Wall half of an outdoor PV combiner box: 2 kg in all, 500 V DC inside, up to 40 °C, IP65. x and y run from the middle of the back, z from the wall.
- Wall screws: 4 x 40 mm, at (±91, ±91).
- Lid: 200 mm square, meets the base at z = 78. Its groove, 3 wide and 3.5 deep, holds a 4 mm sponge cord, to be squeezed 25 to 40 %. The groove's middle runs 96.5 from the centre lines and 7 inside the wall screws. Pockets in the lid's corners, 2.5 deep and reaching 97.9 from the centre lines, take guiding lugs on the base.
- Mounting plate, 183 x 185: rests at z = 11.3 on (±75, ±60), with 3.9 mm tapping screws.
- Bottom entries: 12.3 mm at x -64.5, -41, -17.5 and 6, z 29 and 56; 20.3 at (34, 54); 16.3 at (64, 47).
- Sides, y = ±55: M4 pairs 16 apart, centred at z 65 for hinges (left, along y) and z 50 for latches (right, along z).
- 30,000 a year.

Everything hangs on this tray and water must stay out, so it is one injection moulding in flame-retardant, UV-stabilised ABS. That insulates at 500 V and needs no earthing. Sunlight would make plain ABS brittle. The M4 screws, though, take steel through the walls to the hinges and latches, and a loose live wire inside could make these live. The nut plates' designer is therefore asked for an insulating cap on each of the four inside, in flame-retardant silicone rubber 1 mm thick. It is 30 x 12 mm outside and 3.5 deep inside, as the screw ends stand up to 1.2 out of the 2 mm plate. Lips 0.5 thick hook behind the plate, between its sealing washers. The cap stands 5.3 out from the wall, which leaves almost 4 to the nearest device. The lid's four nut plates need the same cap, as they join the same hinges and latches. Walls are 3 mm with 1 degree of draft.

The wall screws sit in four wells outside the seal, so they need no sealing. Each well has a 3.5 mm floor, which leaves 36.5 mm of the screw for the wall. Solid, the towers round the wells would be over 4.5 mm thick and would sink, so they are cored 58 mm deep from behind. The top 20 mm, under the seal, stay solid and up to 5.9 mm thick, and may still sink a little; the cord can lose 0.5 mm there and keep a squeeze of 25 %.

A tongue 1 mm high squeezes the cord from 4 to 2.5 mm with the rims met, about 37 %. It reaches 97.3 mm from the centre, past the wall's 97, so a band widens the rim to 200.

Four bosses with 3.1 mm pilots carry the plate. The 18 holes in the walls are drilled in a jig; moulded, they would need slides on three sides.

CAD program (CadQuery, mm):

```python
"""Base."""

from math import cos, hypot, radians, sin, tan

import cadquery as cq

RIM, BODY, WALL, DRAFT = 200, 194, 3, 1
FINE_DRAFT = 0.6  # small mouldings and slender cores
BASE_D = 78
BASE_BAND = 3
WELL_AT, WELL_D, WALL_HOLE, TOWER_R = 91, 9.6, 4.3, 9.5
WELL_SEAT, WELL_FLOOR, POST_R = 8.2, 3.5, 6.6  # a 4 x 40 wall screw's head bears 3.5 from the wall
CRESCENT_R, CRESCENT_W, CRESCENT_DEPTH = 7.5, 3.3, 58
SEAL_OUT = 2.5
TONGUE_W, TONGUE_H = 1.6, 1  # squeezes the foam 37% with the rims met, 25% with 0.5 between them
PLATE_Z = 10
PLATE_SCREWS = [(x, y) for x in (-75, 75) for y in (-60, 60)]
BOSS_D, PILOT, BOSS_SINK = 8, 3.1, 1.3  # the base's bosses enter the plate
FITTING_Y = 55
SCREW_X, SCREW_PITCH, SCREW_HOLE = -13, 16, 4.3
HINGE_Z = 7
BRACKET_X = -28
STRING_X = [-64.5 + k * 23.5 for k in range(4)]
PLUS_Z, MINUS_Z = 56, 29
GLAND_Z = (54, 47)  # drawn inward, both glands pass in front of a terminal block on the mounting plate
PV_NECK = 12
GLANDS = {"Output": (34, 20, 24, 20.5), "Earth": (64, 16, 19, 16.5)}  # x, thread, spanner size, dome nut's height
HOLE_PLAY = 0.3


def lean(depth):
    """How far a wall of the case draws in over this depth."""
    return depth * tan(radians(DRAFT))


def corners(at):
    return [(x, y) for x in (-at, at) for y in (-at, at)]


def room_outline(grow):
    """The inside of the case, passing within the four corner towers."""
    half, tower = BODY / 2 - WALL + grow, TOWER_R - grow
    return (
        cq.Sketch()
        .rect(2 * half, 2 * half)
        .push(corners(WELL_AT + 20))
        .rect(40 + 2 * tower, 40 + 2 * tower, mode="s")
        .reset()
        .vertices("not (>X or <X or >Y or <Y)")
        .fillet(tower - 1.5)
        .reset()
        .vertices(">X or <X or >Y or <Y")
        .fillet(2.8 + grow)
        .reset()
    )


def rounded_square(size):
    return cq.Sketch().rect(size, size).vertices().fillet(size / 2 - WELL_AT).reset()


def seal_band(width, height):
    rim = cq.Workplane("XY", origin=(0, 0, BASE_D))
    outer = rim.placeSketch(room_outline(SEAL_OUT + width / 2)).extrude(height)
    inner = rim.placeSketch(room_outline(SEAL_OUT - width / 2)).extrude(height)
    return outer.cut(inner)


def case_room(depth):
    return (
        cq.Workplane("XY", origin=(0, 0, depth))
        .placeSketch(room_outline(0))
        .extrude(WALL - depth, taper=DRAFT)
        .edges("<Z")
        .fillet(0.7)
    )


def case_half(depth, band):
    """The tray that base and lid share: floor on z = 0, a band round the rim."""
    top = cq.Workplane("XY", origin=(0, 0, depth))
    body = top.placeSketch(rounded_square(BODY)).extrude(-depth, taper=DRAFT).edges("<Z").fillet(1)
    rim = top.placeSketch(rounded_square(RIM)).extrude(-band, taper=DRAFT)
    return body.union(rim).cut(case_room(depth))


def pos(x, y, z=0):
    return cq.Location((x, y, z))


def turn(axis, angle):
    return cq.Location((0, 0, 0), axis, angle)


X, Y, Z = (1, 0, 0), (0, 1, 0), (0, 0, 1)


def seats(depth, side):
    """Frames of the two fittings on the left (-1) or right (1) wall of a tray."""
    facing = turn(Z, 90 - 90 * side) * turn(Y, 90 + DRAFT) * turn(Z, 180)
    return [pos(side * (BODY / 2 + HINGE_Z), y, depth) * facing * pos(0, 0, -HINGE_Z) for y in (FITTING_Y, -FITTING_Y)]


def entry(x, z):
    """Frame of an entry on the outside of the bottom wall."""
    return pos(x, lean(BASE_D - z) - BODY / 2, z) * turn(X, 90 + DRAFT)


def screw_pairs(pads):
    return [pad * pos(0, s * SCREW_PITCH / 2) for pad in pads for s in (1, -1)]


BASE_PADS = [s * pos(SCREW_X, 0) for s in seats(BASE_D, -1)] + [s * pos(BRACKET_X, 0) * turn(Z, 90) for s in seats(BASE_D, 1)]
BASE_HOLES = [(at, SCREW_HOLE) for at in screw_pairs(BASE_PADS)]
BASE_HOLES += [(entry(x, z), PV_NECK + HOLE_PLAY) for x in STRING_X for z in (PLUS_Z, MINUS_Z)]
BASE_HOLES += [(entry(x, z), thread + HOLE_PLAY) for (x, thread, *_), z in zip(GLANDS.values(), GLAND_Z)]  # gland holes M20 and M16


def well_slot(z, radius, middle, span, width):
    """An arc-shaped slot about a well; angles count from the outward diagonal."""

    def at(r, angle):
        return (r * cos(radians(angle)), r * sin(radians(angle)))

    start, end = middle - span / 2, middle + span / 2
    inner, outer = radius - width / 2, radius + width / 2
    return (
        cq.Workplane("XY", origin=(0, 0, z))
        .moveTo(*at(outer, start))
        .threePointArc(at(outer, middle), at(outer, end))
        .tangentArcPoint(at(inner, end), relative=False)
        .threePointArc(at(inner, middle), at(inner, start))
        .tangentArcPoint(at(outer, start), relative=False)
        .close()
    )


def at_wells(solid):
    return cq.Workplane("XY").pushPoints(corners(WELL_AT)).eachpoint(lambda loc: solid.moved(loc))


diagonal = hypot(WELL_AT, WELL_AT)
base = case_half(BASE_D, BASE_BAND)

# sealing tongue, and lugs at two corners that guide the lid
base = base.union(seal_band(TONGUE_W, TONGUE_H))
lug = well_slot(BASE_D, 6.2, 0, 55, 1.2).extrude(TONGUE_H).translate((diagonal, 0, 0))
for angle in (-45, 135):
    base = base.union(lug.rotate((0, 0, 0), (0, 0, 1), angle))

# wells for the wall screws, outside the seal and down to the back
post = cq.Solid.makeCone(POST_R - (WELL_D - WELL_SEAT) / 2, POST_R, BASE_D - BASE_BAND)
screw_hole = cq.Solid.makeCylinder(WALL_HOLE / 2, WELL_FLOOR)
well = cq.Solid.makeCone(WELL_SEAT / 2, WELL_D / 2, BASE_D - WELL_FLOOR, pnt=cq.Vector(0, 0, WELL_FLOOR))
base = base.union(at_wells(post)).cut(at_wells(screw_hole)).cut(at_wells(well))

# the towers are cored from behind
crescent = (
    well_slot(0, CRESCENT_R, 180, 104, CRESCENT_W)
    .extrude(CRESCENT_DEPTH, taper=FINE_DRAFT)
    .translate((diagonal, 0, 0))
)
for angle in (45, 135, 225, 315):
    base = base.cut(crescent.rotate((0, 0, 0), (0, 0, 1), angle))

# notches in the side walls
base = base.cut(
    cq.Workplane("XY", origin=(0, 0, BASE_D))
    .rarray(BODY - 2 * WALL, 148, 2, 2)
    .rect(1.6, 6)
    .extrude(-6, taper=DRAFT)
)

# bosses under the plate
base = base.union(
    cq.Workplane("XY", origin=(0, 0, WALL))
    .pushPoints(PLATE_SCREWS)
    .circle(BOSS_D / 2 + 0.2)
    .extrude(PLATE_Z + BOSS_SINK - WALL, taper=DRAFT)
)
base = base.cut(
    cq.Workplane("XY", origin=(0, 0, WALL - 0.5))
    .pushPoints(PLATE_SCREWS)
    .circle(PILOT / 2)
    .extrude(PLATE_Z)
)

for at, d in BASE_HOLES:
    base = base.cut(cq.Workplane(cq.Plane(at)).circle(d / 2).extrude(1.5 * WALL, both=True))

result = base
```
